A robot arm's belt pulley and its two rollers turn in front of a 15 mm thick carriage plate, and fitters who reach past them need a cover on the front and the outer side. From the pulley's axis and the plate's front face, the plate's outer edge is 44 mm away, the rollers' axes lie 39 mm to the inner side and their rims reach 48.5 mm up and down, the foremost screw head stands 67.5 mm out, a moving arm comes within 40 mm on the inner side, and a floor plate lies 54 mm above. The cover may be knocked by hand or spanner, and the 400 a year must fit left-hand and right-hand carriages.

Two faces are asked for, so one bend is enough: an L of laser-cut DC01 sheet, powder-coated, with one leg screwed to the plate's outer edge and the other standing in front of the pulley. Only that one edge holds it, so I use stiff 3 mm sheet against knocks.

The front leg's inner face is 70 mm from the plate, 2.5 mm clear of the foremost head. It ends 34 mm inside the pulley's axis, 6 mm short of the moving arm, so it leaves more than half of each roller uncovered in front. Top and bottom are open too; the cover guards against a careless reach, not a determined one.

Its height of 106 mm spans the rollers and stays 1 mm below the floor plate. Two M4 holes lie 40 mm above and below the middle, in the middle of the plate's 15 mm edge. Being symmetrical, the cover is simply turned over for the opposite carriage.

The part in FreeCAD (millimetres):

```python
"""Pulley guard.

x = 0 is the plate's front face; y runs outward, from 132 mm to the inner side of the pulley's axis; z = 0 is at that axis's height.
"""

import math
import FreeCAD as App
import Part
from FreeCAD import Vector

Y = Vector(0, 1, 0)
Z = Vector(0, 0, 1)

CLEARANCE = {3: 3.4, 4: 4.5, 5: 5.5, 6: 6.6, 8: 9, 10: 11, 12: 13.5, 16: 18}
THICK = 3
PLATE = 15
PLATE_V = [-32, 176]
GUARD_X, GUARD_V, GUARD_H = 73, 98, 106
GUARD_SCREWS = [Vector(-PLATE / 2, PLATE_V[1], z) for z in (-40, 40)]


def folded(x, y, end_x, end_y, thickness, span):
    """Bent sheet, lying inside the outer corner (x, y). The bend has one thickness inside."""
    inner, outer = thickness, 2 * thickness
    low = min(span)
    centre = Vector(x - outer, y - outer, low)

    def line(*points):
        return Part.makePolygon([Vector(u, v, low) for u, v in points]).Edges

    def bend(radius):
        return Part.Arc(Part.Circle(centre, Z, radius), 0, math.pi / 2).toShape()

    edges = line((x, end_y), (x, centre.y))
    edges.append(bend(outer))
    edges += line((centre.x, y), (end_x, y), (end_x, y - thickness), (centre.x, y - thickness))
    edges.append(bend(inner))
    edges += line((x - thickness, centre.y), (x - thickness, end_y), (x, end_y))
    return Part.Face(Part.Wire(edges)).extrude(Z * (max(span) - low))


def clear(shape, points, way, screw, depth):
    """Clearance holes."""
    for p in points:
        shape = shape.cut(Part.makeCylinder(CLEARANCE[screw] / 2, depth, p, way))
    return shape


edge = PLATE_V[1] + THICK
guard = folded(GUARD_X, edge, -PLATE, GUARD_V, THICK, [-GUARD_H / 2, GUARD_H / 2])
guard = clear(guard, GUARD_SCREWS, Y, 4, THICK)

result = guard
Part.show(result)
```
